This part closes the far end of a hand-set torch slide, away from the knob, and holds the ends of two guide rods and of the lead screw between them. The slide's channel is 56 mm wide and 19 mm deep, with M3 threads 23.3 mm either side of its middle, 4.7 and 14.3 mm from its back; the rods, 8 mm thick, stand 10.5 mm either side and 11 mm from the back and reach 4 mm past the channel's end, and the screw's 5.94 mm journal turns midway between them and reaches 4.8 mm past it. The saddle runs up against this part at the end of its travel, each rod presses sideways with up to 200 N, grinding dust must stay out of the bearing, and 800 a year are wanted.

Everything here depends on three holes standing in line with those at the other end, so they are reamed in one set-up. All three are blind, which keeps dust out from behind. Their mouths open into the channel, whose front is open, and there the part as drawn misses its need: fine grinding dust can work into the 0.03 mm gap round the journal, and grease alone would hold it there as a grinding paste. The journal's hole must get a recess at its mouth, 10 mm wide and 2 mm deep, for an oiled felt ring that rubs on the journal. That leaves 1.5 mm of wall to each rod seat and 2.8 mm of journal in the aluminium, enough for a screw turned by hand. The journal is greased on assembly. The rod seats are 4.2 mm deep and the journal's 5.2 mm, so neither bottoms before the plate lies flat on the channel.

The screw is turned slowly by hand and its end carries no thrust, so the journal runs straight in the anodised aluminium. At 200 N on an 8 × 4 mm seat, a rod presses with 6.3 MPa.

The plate is 9 mm thick. That leaves a closed floor behind the deepest pilot hole and room to sink the M3 heads 3.3 mm, just below the surface. The outline repeats the channel's section with its 1 mm chamfers, so the slide's back stays one flat face. It is milled from 6061-T6.

CAD program (build123d, mm):

```python
"""Foot plate."""

from build123d import *

CLEAR = {3: 3.4, 4: 4.5, 5: 5.5, 6: 6.6, 10: 10.5}
COUNTERBORE = {3: 6, 4: 8, 5: 9.5}
SLIDE_W = 56
SLIDE_T = 19
SLIDE_AXIS = 11
SLIDE_EDGE = 1
END_T = 9
GUIDE_D, GUIDE_Y, GUIDE_SEAT = 8, 10.5, 4
END_SCREWS = [(y, z) for y in (-23.3, 23.3) for z in (4.7, 14.3)]
JOURNAL_D = 6
FOOT_JOURNAL = 5
BUSH_D, BUSH_L = 10, 6
DOWN = (Align.CENTER, Align.CENTER, Align.MAX)
PX = (1, 0, 0)
PY = (0, 1, 0)
NZ = (0, 0, -1)


def facing(point, normal, x_dir=None):
    """A place whose z axis is the normal."""
    return Location(Plane(origin=point, x_dir=x_dir or (PY if abs(normal[0]) > 0.9 else PX), z_dir=normal))


def hole(d, depth, lead=0):
    Cylinder(d / 2, depth, align=DOWN, mode=Mode.SUBTRACT)
    if lead:
        Cone(d / 2, d / 2 + lead, lead, align=DOWN, mode=Mode.SUBTRACT)


def reamed(d, depth):
    """A blind reamed seat with its pilot hole."""
    hole(d, depth, 0.3)
    hole(d - 0.2, depth + 0.6)


def counterbored(d, depth, sink):
    hole(CLEAR[d], depth)
    hole(COUNTERBORE[d], sink)


def slide_section():
    """The outline of channel and end plates, across the slide."""
    with BuildSketch() as section:
        Rectangle(SLIDE_W, SLIDE_T, align=(Align.CENTER, Align.MIN))
        chamfer(section.vertices().group_by(Axis.Y)[0], SLIDE_EDGE)
    return section.sketch


knob_end = False

with BuildPart() as plate:
    extrude(slide_section(), amount=END_T)
    with Locations(*[(y, z, END_T) for y, z in END_SCREWS]):
        counterbored(3, END_T, 3.3)
    with Locations(*[facing((y, SLIDE_AXIS, 0), NZ) for y in (-GUIDE_Y, GUIDE_Y)]):
        reamed(GUIDE_D, GUIDE_SEAT + 0.2)
    if knob_end:
        with Locations(facing((0, SLIDE_AXIS, 0), NZ)):  # not used here: the plate at the knob end has a bush in this place
            hole(BUSH_D, BUSH_L, 0.3)
            hole(CLEAR[6], END_T)
    else:
        with Locations(facing((0, SLIDE_AXIS, 0), NZ)):
            reamed(JOURNAL_D, FOOT_JOURNAL + 0.2)

result = plate.part
```
